Keep a steel motor can from touching the circuit board beneath it. The motor runs on 6 V and the can's rear face would otherwise lie on the board's copper.

From the motor's axis, in mm: the can is Ø10 with flats 8 apart in x. A Ø4 boss stands out of its rear face and passes through a Ø4.2 hole in the board. Two solder tags, 1.4 wide in x and 0.2 thick, stand at y = ±3.6 and go into slots in the board, where solder can creep up them. The board is held 0.25 from the can.

The part is laid on the motor before the board goes on and stays shut in between them. Nothing may stick out past the can. Make 100,000 a year.

A flat film does this job, and it needs no fastening because motor and board trap it. I use PET, 0.25 mm thick to fill the gap, cut from the roll on a steel-rule die. At 6 V the thickness is set by the gap, not by the voltage.

The outline has the can's shape but is smaller, 9.4 mm across with flats 6.6 mm apart. A 4.2 mm hole clears the boss by 0.1 mm all round.

It is smaller so that nothing sticks out. The film can shift 0.1 mm on the boss and, when centred, turn about 8° before the notches meet the tags. With the can's full outline, its corners would then stand about 0.4 mm past the can's flats. At this size a full turn and shift together bring the corners no further than 3.73 + 0.1 = 3.83 mm towards the flats, which are 4 mm from the axis, and the round edge reaches 4.7 + 0.1 = 4.8 mm of the can's 5 mm. With the film centred, the can's rim is bare for 0.3 mm on the round and 0.7 mm at the flats, but it is still held 0.25 mm off the board.

At each tag I cut a notch open to the edge rather than a closed slot, which would leave a weak sliver outside the tag. The notch is 2.4 mm wide, which leaves 0.5 mm on each side of the tag for solder. It starts 3.2 mm from the axis, so a bridge of 1.1 mm remains between notch and hole.

CAD program (CadQuery, mm):

```python
"""Motor insulator. It keeps the steel can off the board; its notches leave room for the solder on the tags."""

import cadquery as cq

# Smaller than the can, which is 10 across with flats 8 apart, so that the film stays inside it when shifted and turned
FILM_D, FILM_FLATS = 9.4, 6.6
INSULATOR_T, TAG_NOTCH_W, TAG_NOTCH_Y = 0.25, 2.4, 3.2
BOARD_HOLE_D = 4.2


flats = cq.Workplane("XY").rect(FILM_FLATS, 2 * FILM_D).extrude(INSULATOR_T)

tag_notches = (
    cq.Workplane("XY")
    .pushPoints([(0, TAG_NOTCH_Y + FILM_D / 2), (0, -TAG_NOTCH_Y - FILM_D / 2)])
    .rect(TAG_NOTCH_W, FILM_D)
    .extrude(INSULATOR_T)
)

insulator = (
    cq.Workplane("XY")
    .circle(FILM_D / 2)
    .circle(BOARD_HOLE_D / 2)
    .extrude(INSULATOR_T)
    .intersect(flats)
    .cut(tag_notches)
)

result = insulator
```
